- The hinge pin of a grapple shell, two to a shell.
- Positions along the pin, from the outer ear's outside face inward: outer ear 0 to 30 mm, bush 40 to 100, inner ear 110 to 135, a collar welded to that ear 135 to 180. All bores are 60 mm.
- The ears and collar turn with the pin; the bush stays with the body.
- An M12 screw through the collar, square to the pin at 160 mm, must stop the pin from turning and sliding. The ears' spacing scatters by 1 to 2 mm after welding.
- 340 kN on the bush, swinging slowly through 66 degrees.
- Grease must reach the middle of the bush from outside, past concrete dust.
- 600 a year.

Between the ears' middles the pin spans 107 mm, with the load spread over the bush. That bends it with about 6.6 kN m, or 310 MPa on 60 mm. At the grease way's mouth the stress peaks at some 2.6 times that, about 800 MPa, when the mouth lies on the stretched side. I turn it from 42CrMo4, which yields at about 650 MPa in this size, and have it induction-hardened where the bush runs, because only the hard skin can carry the peak at the mouth. The mouth is drawn sharp: it must be rounded to 1 mm before hardening, or a crack can start there. The hardening stops at the collar, so the 13 mm cross hole stays in tough steel. The shank is ground to 59.9 mm for a greased fit.

The head is 84 mm across. It stands 2 mm off the outer ear on purpose: if it seated there, welding scatter could keep the cross hole from lining up with the screw.

A nipple sits sunk in the head, safe from rubble. An 8 mm gallery leads from it to a 6 mm cross way at the bush's middle. The gallery is the wider of the two so that a deburring tool can reach their crossing.

The part in OpenSCAD (millimetres):

```openscad
/*
Pivot pin. z = 0 is the head's underside, 2 mm outside the outer ear's face, and z runs inward: the screw's 160 mm is z = 162.

DRIVE_EAR_Z (inner ear), SUPPORT_EAR_Z (outer ear), BOSS_Z (the bush's housing), PIVOT_SCREW_Z and PIVOT_HEAD_Z are measured outward from the shell's middle.
*/

$fn = 96;
eps = 0.01;

M10_FINE = [10, 1, 9];
PLAY = 0.1;  // greased pins and pilots
DRIVE_EAR_Z = 235;
SUPPORT_EAR_T = 30;
SUPPORT_EAR_Z = 340;
PIVOT_COLLAR_L = 45;
PIVOT_SCREW_Z = 210;
PIVOT_D = 60;
PIN_HEAD_D = 84;
PIN_HEAD_T = 8;
PIN_CROWN = [60, 2];
PIN_HEAD_GAP = 2;  // the head stands clear of its ear, so that the cross screw goes in however the fork has welded
NIPPLE_POCKET = [22, 14];
GREASE_WAY = 6;
PIN_GALLERY = 8;  // along a pin; its cross way lets a deburring tool reach the crossing
BOSS_Z = 265;
BOSS_L = 70;
PIVOT_HEAD_Z = SUPPORT_EAR_Z + SUPPORT_EAR_T + PIN_HEAD_GAP;
PIVOT_PIN_L = PIVOT_HEAD_Z - DRIVE_EAR_Z + PIVOT_COLLAR_L;

// A round piece, from the (diameter, z) points of its half section.
module turned(profile) {
    rotate_extrude()
        polygon([for (p = profile) [p[0] / 2, p[1]]]);
}

// A hole along +z, from its mouth at z = 0.
module drilled(d, depth) {
    translate([0, 0, -eps])
        cylinder(d = d, h = depth + eps);
}

// For a stud of that length: tapped two pitches deeper, and drilled two more.
module tapped_blind(thread, length) {
    drilled(thread[2], length + 4 * thread[1]);
    drilled(thread[0], length + 2 * thread[1]);
}

// A sunk nipple in a pin's end, and the way from it out to the bush.
module greased_end(depth, diameter) {
    drilled(NIPPLE_POCKET[0], NIPPLE_POCKET[1]);
    translate([0, 0, NIPPLE_POCKET[1]]) {
        tapped_blind(M10_FINE, 6);
        drilled(PIN_GALLERY, depth - NIPPLE_POCKET[1] + PIN_GALLERY / 2);
    }
    translate([0, diameter / 2, depth])
        rotate([90, 0, 0])
            drilled(GREASE_WAY, diameter / 2);
}

PIVOT_PIN_PROFILE = [
    [0, -PIN_HEAD_T],
    [PIN_CROWN[0] - 2 * PIN_CROWN[1], -PIN_HEAD_T],
    [PIN_CROWN[0], PIN_CROWN[1] - PIN_HEAD_T],
    [PIN_HEAD_D - 6, PIN_CROWN[1] - PIN_HEAD_T],
    [PIN_HEAD_D, PIN_CROWN[1] + 3 - PIN_HEAD_T],
    [PIN_HEAD_D, 0],
    [PIVOT_D - PLAY, 0],
    [PIVOT_D - PLAY, PIVOT_PIN_L - 5],
    [PIVOT_D - 4, PIVOT_PIN_L],
    [0, PIVOT_PIN_L],
];

module pivot_pin_holes() {
    translate([0, 0, -PIN_HEAD_T])
        greased_end(PIN_HEAD_T + PIVOT_HEAD_Z - BOSS_Z - BOSS_L / 2, PIVOT_D);
    translate([0, 0, PIVOT_HEAD_Z - PIVOT_SCREW_Z])
        rotate([0, 90, 0])
            cylinder(d = 13, h = PIVOT_D + 2 * eps, center = true);
}

difference() {
    turned(PIVOT_PIN_PROFILE);
    pivot_pin_holes();
}
```
